- On the moving table of a glue jetting machine, this piece holds a purge cup and frames a ceramic disc on which test dots are jetted.
- Datum: the disc's centre, on the table's top.
- Disc: 20 mm across, 2 mm thick, bonded to the table. Its surroundings should be level with it.
- Cup: 38 mm from the disc, along the table's edge. Body 18 mm across, rim 21; the body hangs through a 20 mm hole in the table. It is lifted out by hand for emptying.
- Fixing: two M3 threads through the 12 mm table, 62 mm from the disc each way along the table's edge.
- Parts tray: its edge is 19 mm to one side. The table's edge is 17 mm to the other.
- The nozzle may pass 2.5 mm above the disc's surface, so nothing but the cup may stand that high.
- Glue drips on it and is wiped off. Load is negligible. One per machine, 150 a year.

The disc is 2 mm thick, so a 2 mm sheet lies flush with it and gives glue no step to collect against.

I make it a strip of 6061, 30 x 140, with corners rounded to 3. That leaves 4 mm to the tray and 2 mm to the table's edge. Laser cutting gives the outline and every hole in one step, and the bare aluminium can be wiped.

The disc's hole is 20.4, which leaves 0.2 mm all round. The screws' 3.4 holes let the strip shift just as far, so screw it down first, then bond the disc in the middle of the hole; that way it doesn't push on the ceramic. If the strip is ever taken off, centre it round the disc again before tightening the screws. The cup's hole is 18.5: the body drops in freely, and its 21 mm rim rests on 1.25 mm of metal.

Two M3 button screws, 124 apart, hold the strip at its ends. Their heads stand 1.65 mm high and pass under the nozzle with 0.85 mm to spare.

CAD program (CadQuery, mm):

```python
"""Calibration plate."""

import cadquery as cq

STATION = (30, 140, 2)
STATION_SCREWS = 124
STATION_PITCH = 38
PASS = {3: 3.4, 4: 4.5, 5: 5.5, 6: 6.6, 8: 9, 10: 11, 16: 17.5}

w, h, t = STATION
plate = (
    cq.Workplane("XY")
    .box(w, h, t, centered=(True, True, False))
    .edges("|Z")
    .fillet(3)
    .faces(">Z")
    .workplane(origin=(0, 0, t))
    .pushPoints([(0, STATION_PITCH)])
    .hole(18.5)  # purge cup
    .pushPoints([(0, 0)])
    .hole(20.4)  # dot plate
    .pushPoints([(0, -STATION_SCREWS / 2), (0, STATION_SCREWS / 2)])
    .hole(PASS[3])
)

result = plate
```
